- Job: carries the vacuum pump of a crane-hung glass lifter on top of a horizontal steel beam.
- Beam: 80 mm from back to front, corners rounded 5 mm. It is a sealed vacuum reservoir and must not be pierced.
- Pump: 2.4 kg, on a foot 40 mm wide, 104 mm long and 5 mm thick. The foot lies across the beam.
- Foot holes: two, for M5 × 12 screws from above, 90 mm apart. Measured from the beam's back face, they lie 13 mm behind it and 77 mm in front of it.
- Loads: the pump's weight and vibration, and knocks in transport.
- Environment: outdoors, rain.
- Needed: 50 a year.

The pump's holes are 90 mm apart and the beam is only 80 mm deep, so one screw falls behind the beam. The other sits over its rounded edge, where a thread would also open the reservoir. A separate plate solves both.

It is laser-cut from S235, 44 × 106 mm, just larger than the pump's foot, and welded to the beam. It overhangs the beam by 21 mm at the back and 5 mm in front; for a 2.4 kg pump that needs no rib.

Thickness follows from the screws. An M5 × 12 passes 5 mm of foot and reaches 7 mm further. At 8 mm the plate gives it full thread, and the tip stops 1 mm short of the beam. Both holes are tapped right through. Corners are rounded 3 mm.

CAD program (OpenSCAD, mm):

```openscad
// Pump plate. z = 0 is its underside, on the beam, and z points up.
//
// y runs across the beam; y = 0 lies 32 mm in front of the beam's back face.

$fn = 96;

M5 = 5;
PUMP_SCREW = 45;
PUMP_PLATE_W = 44;
PUMP_PLATE_L = 106;
PUMP_PLATE_T = 8;
CORNER_R = 3;
SIDES = [1, -1];
eps = 0.01;


module holes(points, d, depth) {
    for (p = points)
        translate([p[0], p[1], -eps])
            cylinder(d = d, h = depth + 2 * eps);
}


difference() {
    linear_extrude(PUMP_PLATE_T)
        offset(r = CORNER_R)
            square([PUMP_PLATE_W - 2 * CORNER_R, PUMP_PLATE_L - 2 * CORNER_R], center = true);
    holes([for (s = SIDES) [0, s * PUMP_SCREW]], M5, PUMP_PLATE_T);
}
```
